Design the end cap that clamps a motor shaft's bearings.

- It presses on the lower bearing's inner ring, 30 mm inside and 38.2 mm outside. The seal beside that ring must not be touched.
- The 30 mm shaft ends 0.5 mm inside the ring's face and has an M10 thread on its axis.
- An M10 screw of class 10.9 pulls the cap up with about 40 kN, through a wedge-locking washer of 10.7 x 16.6 mm.
- Rotor thrust adds up to 1.2 kN.
- Space: a bore of 44 mm diameter and 15 mm depth below the ring; beyond it, a 22 mm hole has room for the screw's head.
- It turns at up to 2,300 rpm; damp air reaches it.
- 800 pieces a year.

The screw pushes near the middle and the bearing ring pushes back near the rim, so this plain disc is really a plate in bending. The two forces act about 10 mm apart in radius. Cut across a diameter, the metal on each side of the hole takes 40,000 x 10 / 2π = 64 N m on 13.25 mm of width. At 8 mm thickness that is about 450 MPa on average, and more at the hole's edge.

Soft stainless would dish and lose the clamp. The cap is therefore 420, hardened and tempered to 35 HRC, which also stands the 316 MPa under the washer.

The outside is 37 mm, so it stays on the inner ring and off the seal. The hole is 10.5 mm for the M10 screw. The shaft ends short of the ring's face, so the side that bears on the ring can be flat. It is turned from bar, parted off and faced to length.

CAD program (build123d, mm):

```python
"""Shaft cap. One screw draws it against the lower inner ring; a straight key reaches the screw from below."""

from build123d import *

SHAFT_CAP = (10.5, 37, 8)
LOW, HIGH = (Align.CENTER, Align.CENTER, Align.MIN), (Align.CENTER, Align.CENTER, Align.MAX)


def level(z, up=1):
    """A level face that looks up, or down with y reversed."""
    return Plane((0, 0, z), (1, 0, 0), (0, 0, up))


def holes(face, points, d, depth):
    with Locations(*[face.location * Pos(*p) for p in points]):
        Cylinder(d / 2, depth, align=HIGH, mode=Mode.SUBTRACT)


def collar(bore, outside, length):
    with BuildPart() as part:
        Cylinder(outside / 2, length, align=LOW)
        holes(level(length), [(0, 0)], bore, length)
    return part.part


result = collar(*SHAFT_CAP)
```
